Heavy boxes ride low in this trolley, on a floor set inside a rim of rectangular tubes.

1. Fill the rim's opening, 360 mm wide and 310 mm deep, with square corners.
2. Put the load surface 20 mm below the rim's top. The rim is 40 mm tall, and nothing may hang below its underside.
3. Join the rim along all four sides.
4. Carry 300 N spread over the surface.
5. Withstand scratches and wet wiping without rust.
6. Leave no raised edge inside the rim to catch a box.

Yearly need: 300.

A flat sheet would offer the rim only its thin edge. I bend a lip down on all four sides, which gives a face to tack to the tubes, stiffens the edge and leaves the load surface clear.

The material is 304, 1.5 mm thick, laser cut and bent on the brake. Treated as a plate resting on its edges, it sags 0.0053 × 0.0027 MPa × 310⁴ / 59,700 N mm, or about 2 mm, under 300 N. That is acceptable for boxes.

The outside measures 359 × 309 mm, which leaves 0.5 mm on each side of the opening. A bent tray and a welded rim can each be off by 0.5 mm. With only 0.2 mm a side, the tray could then be 0.6 mm too large to drop in; with 0.5 mm it still just goes in. If both are off the other way, a centred tray has a gap of 1 mm a side, which tacks made with filler rod can bridge. The lips reach 12 mm below the load surface, within the 20 mm available. Each lip stops 3 mm short of the corner, so neighbouring bends don't collide.

The part in CadQuery (millimetres):

```python
"""Tray floor. The origin is the middle of the load surface, 20 mm below the rim's top; z points up."""

import cadquery as cq

RACK_W = 400
RACK_D = 350
TUBE = 20
SHELF_T = 1.5
TRAY_LIP, TRAY_GAP = 12, 0.5  # the gap, on each side, lets tray and rim each be off by 0.5 mm
LONG_L, SHORT_L = RACK_W - 2 * TUBE, RACK_D - 2 * TUBE
TRAY_W, TRAY_D = LONG_L - 2 * TRAY_GAP, SHORT_L - 2 * TRAY_GAP


def channel(plane, width, length, t):
    """Floor with a lip bent down along two opposite sides, width over the lips."""
    half = width / 2
    return (
        cq.Workplane(plane)
        .moveTo(-half, -TRAY_LIP)
        .lineTo(-half, -2 * t)
        .tangentArcPoint((2 * t, 2 * t))
        .lineTo(half - 2 * t, 0)
        .tangentArcPoint((2 * t, -2 * t))
        .lineTo(half, -TRAY_LIP)
        .lineTo(half - t, -TRAY_LIP)
        .lineTo(half - t, -2 * t)
        .tangentArcPoint((-t, t))
        .lineTo(-half + 2 * t, -t)
        .tangentArcPoint((-t, -t))
        .lineTo(-half + t, -TRAY_LIP)
        .close()
        .extrude(length / 2, both=True)
    )


t = SHELF_T
# The lips stop short of the corners, which stay open.
tray = channel("YZ", TRAY_D, TRAY_W - 4 * t, t).union(channel("XZ", TRAY_W, TRAY_D - 4 * t, t))

result = tray
```
